This housing closes the rear of a servo motor and carries its rear bearing, resolver and connection box. Stations count rearward from the joint with the barrel.

- Barrel: bore 122 H7; four M6 × 60 screws at radius 71.5, 30° above and below the horizontal, must reach 14.5 mm into it. Its 3 mm dowel stands 64.8 mm below the axis.
- Bearing 20 × 47 × 14, from 26 to 40, free to slide; behind it a spring washer 2.2 mm high. Radial load up to 270 N.
- Resolver: rim 52.4 mm across and 5 thick, front face at 49.5. It must turn for setting, then be held by three M3 clamps at radius 29.5.
- Box: joint at 52.5, with a 90 mm bore, four M5 screws on the diagonals at radius 52 and a 3 mm dowel 52 mm below the axis.
- A 20 × 8 mm power plug, its corners rounded to 1 mm, and a smaller signal plug pass through to the box. Sleeving 0.5 mm thick lines both passages and guards the leads from their edges.

Both joints must keep out splashed water, and carry the protective earth from the box to the barrel. Quantity: 1,200 a year.

A356, gravity die cast. The die parts on a collar, and the outside tapers both ways from there. Both ends are then turned, the two slots are milled, and the part is drilled, tapped and painted. The joint faces, the screws' seats, the fits and the threads are masked: bare metal at both joints bonds the box to the barrel.

A 121.93 mm spigot, 7.5 long, centres it in the barrel and carries an O-ring in a groove 1.55 mm deep. The screw ribs stop 1.2 mm short of the barrel's bosses, so the screws close the round joint and not the ribs. Their heads sink 7 mm into the rear face, clear of the box.

The bearing sits in a 60 mm hub on a 10 mm rear wall. Its bore is 47.01 mm, so the outer ring can slide under the spring washer, whose seat lies at 42.2.

The resolver turns in a recess 3 mm deep, with threads for its clamps round it. A low ring, 89.93 mm across, centres the box, and a second O-ring groove surrounds its screws. Two slots of 25 × 11 mm, 24 × 10 inside their sleeving, let the plugs through.

CAD program (build123d, mm):

```python
"""Rear section.

z counts rearward from the joint with the barrel; only BARREL_END_Z and REAR_BEARING_Z count from the face of the motor's front flange.
"""

import math
from functools import cache
from build123d import *

STOCK = 1.5  # left on the faces that are machined
DRAFT, CORE_DRAFT, ROOT_ROUND = 1.5, 2, 3
DOWEL_D = 3
DOWEL_DEEP = 5
DOWEL_GRIP = 0.02
DOWEL_PLAY = 0.2
DOWEL_R = 64.8  # below the axis, in both ends of the barrel
PITCH = {3: 0.5, 4: 0.7, 5: 0.8, 6: 1, 16: 1.5, 20: 1.5, 25: 1.5}
CLEAR = {3: 3.4, 4: 4.5, 5: 5.5, 6: 6.6}
LEAD_IN = 0.5
FLANGE_W = 158
BARREL_END_Z = 128
BOSS_R, BOSS_ANGLES, BOSS_D = 71.5, (30, 150, 210, 330), 17
REAR_L, COLLAR_FROM, COLLAR_SEAM, COLLAR_D, RIB_D = 52.5, 39.5, 47, 137.7, 16.4
RIB_GAP = 1.2  # the ribs stand clear of the barrel's bosses, so that the screws close the round joint
SPIGOT_L, SPIGOT_PLAY, SPIGOT_BORE = 7.5, 0.07, 115.5
RING_D, RING_CORD, GROOVE_W, GROOVE_DEEP, GROOVE_FROM = 119, 2, 2.6, 1.55, -5  # the two O-rings as fitted
REAR_WALL, REAR_HUB_D, REAR_HUB_FROM, REAR_THROAT_D = 10, 60, 25, 38
REAR_BEARING, REAR_BEARING_Z = (20, 47, 14), 154  # ISO 15 6204
WAVE_H = 2.2
HEAD_BORE, HEAD_DEEP = 11, 7  # for the four housing screws
BOX_PILOT_D, BOX_PILOT_BORE, BOX_PILOT_H = 90, 85, 3
BOX_SCREW_R, BOX_SCREW_ANGLES = 52, (45, 135, 225, 315)
PASSAGE_R, PASSAGE, PASSAGE_ANGLES = 36, (25, 11), (135, 45)  # slots for the power and signal leads, which pass with their plugs on
RESOLVER_D = 52.4
RESOLVER_SUNK = 3
CLAMP_R = 29.5
CLAMP_ANGLES = (90, 210, 330)
STATOR_D = 122


def tan(degrees):
    return math.tan(math.radians(degrees))


def polar(radius, angle):
    return radius * math.cos(math.radians(angle)), radius * math.sin(math.radians(angle))


def ring_of(radius, angles):
    return [polar(radius, angle) for angle in angles]


def outline(points, plane=Plane.XY):
    """A closed outline through (x, y), or (x, y, radius) where the corner is rounded."""
    with BuildSketch(plane) as sketch:
        Polygon(*[p[:2] for p in points], align=None)
        for radius in {p[2] for p in points if len(p) > 2}:
            corners = [p[:2] for p in points if p[2:] == (radius,)]
            fillet([v for v in sketch.vertices() if any(math.dist((v.X, v.Y), c) < 1e-4 for c in corners)], radius)
    return sketch.sketch


def section(points):
    """Half a section in radius and z, to be revolved."""
    return outline(points, Plane.XZ)


def tube(inner, outer, z0, z1):
    return section([(inner / 2, z0), (outer / 2, z0), (outer / 2, z1), (inner / 2, z1)])


def tangents(a, a_d, b, b_d):
    """The corners of the web between two circles."""
    way = math.degrees(math.atan2(b[1] - a[1], b[0] - a[0]))
    lean = math.degrees(math.acos((a_d - b_d) / 2 / math.dist(a, b)))
    rims = ((a, a_d, -1), (b, b_d, -1), (b, b_d, 1), (a, a_d, 1))
    return [(p[0] + polar(d / 2, way + side * lean)[0], p[1] + polar(d / 2, way + side * lean)[1]) for p, d, side in rims]


def face_groove(ring_d):
    """The inner and outer diameter of the groove for a housing O-ring."""
    return ring_d + RING_CORD - GROOVE_W, ring_d + RING_CORD + GROOVE_W


def drill_depth(m, thread):
    return thread + 3.5 * PITCH[m]


def holes(places, z, d, deep, way=-1, tap=False):
    """Blind or through holes from the face at z; a tapped one is drilled on past its thread."""
    core = d - PITCH[d] if tap else d
    end = drill_depth(d, deep) if tap else deep
    steps = [(d / 2, deep), (core / 2, deep)] if tap else []
    points = [(0, 0), (d / 2, 0), *steps, (core / 2, end), (0, end + core / 2 / tan(59))]
    with BuildPart() as drill:
        revolve(section([(r, way * depth) for r, depth in points]), Axis.Z)
    return [Pos(x, y, z) * drill.part for x, y in places]


def bores(places, d, z0, z1):
    return [Solid.make_cylinder(d / 2, z1 - z0, Plane((x, y, z0))) for x, y in places]


BOSSES = ring_of(BOSS_R, BOSS_ANGLES)
BOX_SCREWS = ring_of(BOX_SCREW_R, BOX_SCREW_ANGLES)
CLAMPS = ring_of(CLAMP_R, CLAMP_ANGLES)
PASSAGES = ring_of(PASSAGE_R, PASSAGE_ANGLES)
DOWEL = (0, -DOWEL_R)
BOX_DOWEL = (0, -BOX_SCREW_R)
THREAD = {"cup": 13.5, "brake": 12, "bearing": 15.5, "boss": 16.5, "clamp": 5.5, "lid": 12.5, "post": 7.5, "shaft": 12.5}  # depths


def ribbed(d, rib_d, z):
    """A round section with the four screw ribs, whose flanks run in along x."""
    with BuildSketch(Plane.XY.offset(z)) as sketch:
        Circle(d / 2)
        for x, y in BOSSES:
            with Locations((x, y)):
                Circle(rib_d / 2)
            Polygon(*tangents((x / 2, y), rib_d + 5, (x, y), rib_d), align=None)
        offset(amount=ROOT_ROUND)
        offset(amount=-ROOT_ROUND)
    return sketch.sketch


SPIGOT_R, PILOT_R = (STATOR_D - SPIGOT_PLAY) / 2, (BOX_PILOT_D - SPIGOT_PLAY) / 2
REAR_SEAT = REAR_BEARING_Z - BARREL_END_Z + REAR_BEARING[2] + WAVE_H
REAR_SPIGOT_CUT = [(SPIGOT_R - LEAD_IN, -SPIGOT_L), (SPIGOT_R, 1 - SPIGOT_L), (SPIGOT_R, 0), (COLLAR_D / 2, 0), (COLLAR_D / 2, RIB_GAP)]
REAR_BORE = [(REAR_BEARING[1] / 2 + LEAD_IN, REAR_HUB_FROM), (REAR_BEARING[1] / 2 + 0.005, REAR_HUB_FROM + 1), (REAR_BEARING[1] / 2 + 0.005, REAR_SEAT),
             (REAR_THROAT_D / 2, REAR_SEAT), (REAR_THROAT_D / 2, REAR_L - RESOLVER_SUNK)]
REAR_PILOT_CUT = [(PILOT_R - LEAD_IN, REAR_L + BOX_PILOT_H), (PILOT_R, REAR_L + BOX_PILOT_H - LEAD_IN), (PILOT_R, REAR_L)]
REAR_RESOLVER_BORE = [(BOX_PILOT_BORE / 2, REAR_L + BOX_PILOT_H), (BOX_PILOT_BORE / 2, REAR_L), (RESOLVER_D / 2 + 0.32, REAR_L), (RESOLVER_D / 2 + 0.02, REAR_L - 0.3),
                      (RESOLVER_D / 2 + 0.02, REAR_L - RESOLVER_SUNK), (REAR_THROAT_D / 2, REAR_L - RESOLVER_SUNK)]


def collar(d):
    """The collar's outline: straight from rib to rib, and on to the round top and bottom."""
    with BuildSketch(Plane.XY.offset(COLLAR_SEAM)) as sketch:
        Circle(d / 2)
        with Locations(BOSSES):
            Circle(BOSS_D / 2 + 0.2)
        for boss in BOSSES:
            Polygon(*tangents((0, 0), d, boss, BOSS_D + 0.4), align=None)
        Rectangle(2 * BOSSES[0][0] + BOSS_D + 0.4, 2 * BOSSES[0][1])
    return sketch.sketch


@cache
def rear_casting():
    """The die parts on the collar, which tapers both ways from there."""
    back, nose, wall = REAR_L + STOCK, -SPIGOT_L - STOCK, REAR_L - REAR_WALL
    bearing, throat = REAR_BEARING[1] / 2 - STOCK, REAR_THROAT_D / 2 - STOCK
    with BuildPart() as front_of_collar:
        extrude(collar(COLLAR_D - 0.6), amount=COLLAR_FROM - COLLAR_SEAM, taper=CORE_DRAFT)
        fillet(front_of_collar.edges().group_by(Axis.Z)[0], 2)
    with BuildPart() as casting:
        extrude(ribbed(COLLAR_D - 0.2, RIB_D, COLLAR_SEAM), amount=-STOCK - COLLAR_SEAM, taper=1)
        add(front_of_collar.part)
        extrude(collar(COLLAR_D), amount=back - COLLAR_SEAM, taper=CORE_DRAFT)
        revolve(section([(0, nose), (SPIGOT_R + STOCK, nose), (SPIGOT_R + STOCK + 0.3, -STOCK, 2), (SPIGOT_R + 5, -STOCK), (SPIGOT_R + 5, 0), (0, 0)]), Axis.Z)
        revolve(section([(0, REAR_L), (PILOT_R + 5, REAR_L), (PILOT_R + 5, back), (PILOT_R + STOCK + 0.2, back, 2), (PILOT_R + STOCK, back + BOX_PILOT_H), (0, back + BOX_PILOT_H)]), Axis.Z)
        revolve(section([(0, nose), (SPIGOT_BORE / 2, nose), (SPIGOT_BORE / 2 - (wall - nose) * tan(DRAFT), wall, 4), (REAR_HUB_D / 2, wall, 3),
                         (REAR_HUB_D / 2 - 0.7, REAR_HUB_FROM - STOCK), (bearing, REAR_HUB_FROM - STOCK), (bearing - 0.6, REAR_SEAT - STOCK, 2), (throat, REAR_SEAT - STOCK),
                         (throat - 0.5, back), (BOX_PILOT_BORE / 2 - STOCK - 0.2, back, 2), (BOX_PILOT_BORE / 2 - STOCK, back + BOX_PILOT_H), (0, back + BOX_PILOT_H)]), Axis.Z, mode=Mode.SUBTRACT)
    return casting.part


far = FLANGE_W
with BuildPart() as rear:
    add(rear_casting())
    revolve(section([(0, -far), (far, -far), (far, RIB_GAP), *REAR_SPIGOT_CUT[::-1], (0, -SPIGOT_L)]), Axis.Z, mode=Mode.SUBTRACT)
    revolve(tube(2 * (SPIGOT_R - GROOVE_DEEP), STATOR_D, GROOVE_FROM, GROOVE_FROM + GROOVE_W), Axis.Z, mode=Mode.SUBTRACT)
    revolve(section([(0, 0), (REAR_HUB_D / 2 + 5, 0), (REAR_HUB_D / 2 + 5, REAR_HUB_FROM), *REAR_BORE[:-1], *REAR_RESOLVER_BORE[::-1], *REAR_PILOT_CUT,
                     (far, REAR_L), (far, far), (0, far)]), Axis.Z, mode=Mode.SUBTRACT)
    revolve(tube(*face_groove(RING_D), REAR_L - GROOVE_DEEP, REAR_L), Axis.Z, mode=Mode.SUBTRACT)
    add(bores(BOSSES, CLEAR[6], 0, REAR_L) + bores(BOSSES, HEAD_BORE, REAR_L - HEAD_DEEP, REAR_L), mode=Mode.SUBTRACT)
    add(holes(BOX_SCREWS, REAR_L, 5, REAR_WALL + 2, tap=True), mode=Mode.SUBTRACT)
    with BuildSketch(Plane.XY.offset(REAR_L)):
        for place, angle in zip(PASSAGES, PASSAGE_ANGLES):
            with Locations(place):
                SlotOverall(*PASSAGE, rotation=angle + 90)
    extrude(amount=-REAR_WALL - 4, mode=Mode.SUBTRACT)
    add(holes(CLAMPS, REAR_L, 3, THREAD["clamp"], tap=True), mode=Mode.SUBTRACT)
    add(holes([DOWEL], 0, DOWEL_D + DOWEL_PLAY, DOWEL_DEEP, way=1) + holes([BOX_DOWEL], REAR_L, DOWEL_D - DOWEL_GRIP, DOWEL_DEEP), mode=Mode.SUBTRACT)

result = rear.part
```
